- Carries a gear rack above a gantry's runway, along its whole length.
- Runway: steel tube 180 mm wide and 3,240 mm long, with outside corners rounded to 8 mm. The wall is welded on its top, near the outer edge.
- Rack: 24 x 24 mm, 3,230 mm long, teeth down, screwed to the wall's inner face. Its back lies 190 mm above the tube. The 26 M6 screws are 125 mm apart, 8 mm below the rack's back, and reach 8 mm past the rack.
- Drive force: up to 3,400 N along the rack and 1,240 N upward from the tooth angle.
- The maker's mill takes 1 m.
- 60 a year, in dusty air.

A face 3.2 m long must be straight without milling, so I start from bright flat bar, 190 x 8 mm in S235, sawn to the runway's 3,240 mm. Its drawn face is good enough for the rack, which is set to its rail with a gauge before tightening.

The 8 mm thickness gives each M6 screw eight turns. It is also stiff enough. The upward 1,240 N acts 16 mm from the wall's middle; spread over 190 mm of length, that bends it with 19,800 / 2,030 = 10 MPa. Up to the screws, 182 mm above the tube, it tilts by 19,800 x 182 / (210,000 x 8,110) = 0.0021 rad, which lifts the teeth 16 x 0.0021 = 0.03 mm, too little to disturb the mesh.

The 190 mm height brings the top edge flush with the rack's back. That puts the holes 8 mm below the edge, with 5 mm of steel above each thread.

The 26 holes are drilled and tapped in one line after the wall is welded on, because welding heat would pull a finished row out of pitch.

CAD program (OpenSCAD, mm):

```openscad
// Rack wall, drawn about its middle: Y runs along the runway and Z up. The tube's top is at z = -95, and the rack's side faces -X.

$fn = 96;
eps = 0.1;

TUBE_D = 200;
RUNWAY_Z = 3000;
RUNWAY_L = 3240;
RUNWAY_TOP = RUNWAY_Z + TUBE_D;
WALL_T = 8;
WALL_TOP = 3390;
WALL_H = WALL_TOP - RUNWAY_TOP;
RACK_HOLE_D = 6;  // M6 tap
RACK_HOLE_Z = 8;
RACK_HOLE_PITCH = 125;
Y_RACK_HOLES = 26;

function row(count, pitch, centre = 0) =
    [for (k = [0 : count - 1]) centre + (k - (count - 1) / 2) * pitch];

module rack_wall_holes() {
    for (y = row(Y_RACK_HOLES, RACK_HOLE_PITCH))
        translate([0, y, WALL_H / 2 - RACK_HOLE_Z])
            rotate([0, 90, 0])
                cylinder(d = RACK_HOLE_D, h = WALL_T + 2 * eps, center = true);
}

difference() {
    cube([WALL_T, RUNWAY_L, WALL_H], center = true);
    rack_wall_holes();
}
```
